A rail-mounted indoor electricity meter needs a transparent cap over its display nose, 40,000 a year, which also traps two hinged terminal covers and stays on until the sealed case is opened. In mm, with z forward from the case's shoulder and x, y from the nose's centre, the nose is 100.2 x 41.6 with a printed film up to z 18.2, a 3.7 x 8.4 button comes through at x 45.6, y -2, and slots of 8.8 x 1.8 at x ±43, y ±21.75 lead to 5 wide catches that face back at z -10; the panel's window is 46 high. Saddles on the nose's sides, 3.4 wide at y ±5.7, reach out to x ±51.8 and forward to z 12.6, and carry the covers' pivots from behind. The covers' cheeks stand at x ±52 and carry 3.6 pivots at y ±5.7, z 14.5, and 1.8 thick dogs at y ±8.5, z 0.3 to 4.5, which must stop after 90 degrees, even when 25 N at a cover's edge, 39 from its pivot, pushes it further, and stay open unaided.

The reading shows through this part, so it is moulded in plain polycarbonate from a polished tool. It is 45 mm high for the 46 mm window. Its 1.5 mm side walls fit between nose and cheeks with at least 0.2 mm on each face.

The pivot slots are open at the rim, so the cap pushes on after the terminal covers are laid in, and then traps their pins against the nose's saddles. A second slot follows each dog's arc and ends at 90 degrees. The dogs bear about 12 mm from the pivot, so each presses with 25 x 39/12/2 = 41 N. Beside each arc a finger 1.3 mm thick carries a pip that overlaps the dog's path by 0.4 mm; the dog snaps past it and the cover stays open.

Four legs pass the shoulder, and their eyes drop over the catches where no tool reaches.

The part in build123d (millimetres):

```python
"""Clear cover. Here z counts from the back of the case, so the shoulder, the brief's z 0, lies at 44."""

from build123d import *

DEPTH = 64
ROOT_R = 0.5
DRAFT = 0.5
PLAY = 0.2
SHOULDER = 44
SNAP_W = 5
BARB_H = 2
CLEAR_W, CLEAR_H, CLEAR_T, CLEAR_R = 103.6, 45, 1.5, 1.2
LEG_X = 43
LEG_W = 8.4
CATCH_Z = 34
CATCH_H = 3
LEG_Y = (CLEAR_H - CLEAR_T) / 2
TAB_OUT, TAB_T, TAB_R = 0.2, 2.4, 7
PIVOT_Y, PIVOT_Z, PIVOT_D, OPEN = 5.7, 58.5, 3.6, 90  # pins and swing
DOG_Y = 8.5
DOG_T = 1.8
TRACK_IN = 10.1
TRACK_OUT = 14.9
FINGER_T = 1.3
FINGER_GAP = 2.4
FINGER_ROOT = 45
PIP_D = 2
PIP_H = 0.65
PIP_ANGLE = 7.5
PLATE_Z = 62
FILM = 0.2
KEY_X = 45.6
BUTTON_Y = -2
BUTTON = (3.7, 8.4)
BUTTON_R = 0.7
ON_FLOOR = (Align.CENTER, Align.CENTER, Align.MIN)
CUT = Mode.SUBTRACT


def level(root, tip):
    return Plane((0, 0, root), x_dir=(1, 0, 0), z_dir=(0, 0, tip - root))


class Block(BasePartObject):
    """A rectangular boss or pocket, drafted from its root to its tip."""

    def __init__(self, width, height, root, tip, bevel=0, radius=0, mode=Mode.ADD):
        with BuildPart() as block:
            with BuildSketch() as outline:
                Rectangle(width, height)
                if bevel:
                    chamfer(outline.vertices(), bevel)
                if radius:
                    fillet(outline.vertices(), radius)
            extrude(amount=abs(tip - root), taper=DRAFT)
        super().__init__(level(root, tip) * block.part, mode=mode)


class Peg(BasePartObject):
    """A round boss or hole, drafted from its root to its tip."""

    def __init__(self, tip_d, root, tip, mode=Mode.ADD):
        length = abs(tip - root)
        super().__init__(Solid.make_cone(tip_d / 2 + length / 100, tip_d / 2, length, level(root, tip)), mode=mode)


def dog_track():
    """A dog's slot about its pivot: the end stops the open cover, and a pip on a springy finger holds it there"""
    gap_r = TRACK_IN - FINGER_T - FINGER_GAP / 2
    with BuildSketch(Plane.YZ.shift_origin((0, PIVOT_Y, PIVOT_Z))) as track:
        Circle(TRACK_OUT)
        Rectangle(TRACK_OUT, 2 * TRACK_OUT)
        Circle(TRACK_IN, mode=CUT)
        with BuildLine(mode=Mode.PRIVATE):
            gap = CenterArc((0, 0), gap_r, -FINGER_ROOT, OPEN)
        SlotArc(gap, FINGER_GAP)
        with PolarLocations(TRACK_IN + PIP_H - PIP_D / 2, 1, PIP_ANGLE):
            Rectangle(2 * PIP_D, 2 * PIP_D, align=(Align.CENTER, Align.MIN))
            Circle(PIP_D / 2, mode=CUT)
        with Locations((0, DOG_Y + DOG_T / 2 - PIVOT_Y)):
            Rectangle(CLEAR_H, CLEAR_H, align=(Align.MIN, Align.MAX), mode=Mode.INTERSECT)
    return track.sketch


slot, track = (PIVOT_D + PLAY) / 2, dog_track()
with BuildPart() as clear:
    Block(CLEAR_W, CLEAR_H, SHOULDER, DEPTH)
    fillet(clear.edges().group_by(Axis.Z)[-1], CLEAR_R)
    with GridLocations(CLEAR_W + 2 * (TAB_OUT - TAB_R), 1, 2, 1):  # a rounded tab at each side
        Peg(2 * TAB_R, DEPTH - TAB_T, DEPTH)
    Block(CLEAR_W - 2 * CLEAR_T, CLEAR_H - 2 * CLEAR_T, SHOULDER, PLATE_Z + FILM + 0.1, mode=CUT)
    fillet(clear.edges(Select.LAST).group_by(Axis.Z)[-1], ROOT_R)
    # Slots trap the terminal covers' pivots and guide their dogs
    with BuildSketch(Plane.YZ), Locations((PIVOT_Y, PIVOT_Z), (-PIVOT_Y, PIVOT_Z)):
        Circle(slot)
        Polygon((slot, 0), (-slot, 0), (-slot - PLAY, SHOULDER - PIVOT_Z), (slot + PLAY, SHOULDER - PIVOT_Z), align=None)
    extrude(amount=CLEAR_W, both=True, mode=CUT)
    for outline in (track, track.mirror(Plane.XZ)):
        extrude(outline, amount=CLEAR_W, both=True, mode=CUT)
    # Four legs with eyes for the catches inside the case
    with GridLocations(2 * LEG_X, 2 * LEG_Y, 2, 2):
        Block(LEG_W, CLEAR_T, SHOULDER, CATCH_Z - BARB_H)
        with Locations((0, 0, CATCH_Z - 0.1)):
            Box(SNAP_W + 2 * PLAY, 2 * CLEAR_T, CATCH_H, align=ON_FLOOR, mode=CUT)
    with Locations((KEY_X, BUTTON_Y)):
        Block(BUTTON[0] + 2 * PLAY, BUTTON[1] + 2 * PLAY, DEPTH, PLATE_Z, radius=BUTTON_R + PLAY, mode=CUT)

result = clear.part
```
